Twelve separately wound teeth form the stator of a ten-pole servo motor, and each tooth is a 22 mm stack of sheets. Design the repeating sheet. Datum: motor axis, tooth along +y.

- The closed ring slides into a 35 mm bore and is potted there.
- The rotor inside is 16.2 mm in diameter.
- Each tooth takes 175 turns of 0.16 mm wire, with 0.15 mm insulation on its sides.
- A 3 mm key pin enters the back of one tooth down to radius 16.4. Farther along the same tooth, the tip of an M3 earth screw reaches in to radius 17.3 and must not touch the iron.
- End caps locate by 0.88 mm pegs, 0.2 mm long, at x ±2.6, y 16.05.
- Field frequency reaches 417 Hz.
- Sheets must reach the winder as firm stacks of one tooth each; a different last sheet ends each stack.
- 10.3 million a year.

At ten million sheets a year a progressive die pays, and it can also do the stacking. M400-50A in 0.5 mm is a common grade, and 44 sheets make 22 mm.

The outside is 34.97 mm, leaving a film for resin; the 16.8 mm bore leaves 0.3 mm to the rotor. The tooth is 2.2 mm wide to give the wire room. Its tip spreads to 3.7 mm, so neighbouring tips stand about 0.8 mm apart.

Each side of the yoke carries half the tooth's flux, so it needs about 1.1 mm. Behind the tooth it keeps 16.4 − 15 = 1.4 mm under the 3.1 mm keyway.

Two half-sheared pegs of 1 mm, 0.25 mm high and 0.01 mm oversize, press into pits in the next sheet. On the stack's first sheet, the open pits take the cap's pegs. A shallow vee on the side joints keys each tooth to its neighbour.

The part in build123d (millimetres):

```python
"""Stator lamination. Its two pegs are pressed into the pits of the next sheet."""

import math
from build123d import *

BORE = 35
TEETH = 12
SHEET_T = 0.5
STATOR_D, STATOR_BORE = BORE - 0.03, 16.8  # the play takes the resin; cured at 120 C, it stays pressed when the frame is hot
TOOTH_W, TIP_W, TIP_BACK, YOKE_FLAT, JOINT_VEE, PUNCH_R = 2.2, 3.7, 9.3, 15, 0.3, 0.25
KEYWAY_W, KEYWAY_FLOOR = 3.1, 16.4  # along each segment's back; the top one takes the key pin and clears the earth screw
INTERLOCKS, INTERLOCK_D, INTERLOCK_H, INTERLOCK_GRIP = ((-2.6, 16.05), (2.6, 16.05)), 1, 0.25, 0.01  # half-sheared pegs, by which the die stacks the sheets
UP = (Align.CENTER, Align.CENTER, Align.MIN)


def polar(radius, angle):
    return radius * math.cos(math.radians(angle)), radius * math.sin(math.radians(angle))


def segment_outline(outer=STATOR_D / 2, inner=STATOR_BORE / 2, key=JOINT_VEE):
    """One tooth with its share of the yoke; neighbours key into each other by a shallow vee."""
    half, vee = 180 / TEETH, math.degrees(key / outer)
    root = YOKE_FLAT / math.cos(math.radians(half))
    joint = lambda a: [polar(root, a), polar((root + outer) / 2, a + vee), polar(outer, a)]
    flank = [(TIP_W / 2, math.sqrt(inner ** 2 - (TIP_W / 2) ** 2)), (TIP_W / 2, TIP_BACK), (TOOTH_W / 2, TIP_BACK), (TOOTH_W / 2, YOKE_FLAT)]
    right, left = flank + joint(90 - half), [(-x, y) for x, y in flank] + joint(90 + half)
    with BuildSketch() as outline:
        with BuildLine():
            Polyline(*right)
            ThreePointArc(right[-1], (0, outer), left[-1])
            Polyline(*left)
            ThreePointArc(left[0], (0, inner), right[0])
        make_face()
        with Locations((0, KEYWAY_FLOOR)):
            Rectangle(KEYWAY_W, KEYWAY_W, align=(Align.CENTER, Align.MIN), mode=Mode.SUBTRACT)
        fillet(outline.vertices().filter_by(lambda v: abs(v.X) < TIP_W / 2 + 0.01), PUNCH_R)
    return outline.sketch


with BuildPart() as sheet:
    extrude(segment_outline(), amount=SHEET_T)
    with Locations(*INTERLOCKS):
        Cylinder(INTERLOCK_D / 2, INTERLOCK_H, align=UP, mode=Mode.SUBTRACT)
        with Locations((0, 0, SHEET_T)):
            Cylinder((INTERLOCK_D + INTERLOCK_GRIP) / 2, INTERLOCK_H, align=UP)

result = sheet.part
```
